- Sits between a suspension spring and the screw that compresses it, in a small carrier robot.
- Spring below: 25 mm outside, 19 mm inside, closed ends. It presses with 155 N at rest and 90 to 220 N at the ends of travel.
- Screw above: M8 on the same axis, with a flat tip about 6.4 mm across. When it is run home, its tip stands 2 mm above the spring's end, and this distance sets the preload.
- The spring's lower end tilts by 3.2 degrees either way as the suspension moves. The cap must stay on both neighbours without being fastened.
- The screw turns against the cap during assembly.
- Free room: 21 mm around the axis.
- Indoors, without grease. Two per robot, 600 a year.

A steel screw has to turn on this piece under load and without grease, and the spring has to tilt a little below it. Acetal slides well on steel and turns quickly from bar, so one turned part with one hole does the job. The hole is drilled and then cut flat at the bottom, because a drill leaves a cone and the screw's tip needs a flat floor.

Below, a spigot of 18 mm enters the spring's 19 mm bore for 6 mm; its edge is chamfered by 1 so that it finds the coil. The flange is 26 mm across and covers the whole wire. Above, a flat socket of 8.2 mm takes the M8 screw with 0.1 of play all round, so the cap can't slip off sideways.

The flange is 6 thick and the socket 4 deep, which leaves the 2 mm that the preload asks for. Under the tip, the spigot backs this floor up to 8 mm of solid plastic. The tip presses with 220 N / 32 mm² = 7 MPa, low for acetal.

The part in OpenSCAD (millimetres):

```openscad
// Spring cap. The preload screw's tip stands in its socket.

$fn = 96;

LEAD_IN = 1;
CUP_D = 26;
SPIGOT_D = 18;
SPIGOT_L = 6;
SPRING_CAP_T = 6;
SOCKET_D = 8.2;
SOCKET_DEEP = 4;

eps = 0.01;

// The spring bears on z = 0, round a spigot that points down.
module spring_cup(thickness) {
    rotate_extrude()
        polygon([
            [0, -SPIGOT_L],
            [SPIGOT_D / 2 - LEAD_IN, -SPIGOT_L],
            [SPIGOT_D / 2, -SPIGOT_L + LEAD_IN],
            [SPIGOT_D / 2, 0],
            [CUP_D / 2, 0],
            [CUP_D / 2, thickness],
            [0, thickness]
        ]);
}

difference() {
    spring_cup(SPRING_CAP_T);
    translate([0, 0, SPRING_CAP_T - SOCKET_DEEP])
        cylinder(d = SOCKET_D, h = SOCKET_DEEP + eps);
}
```
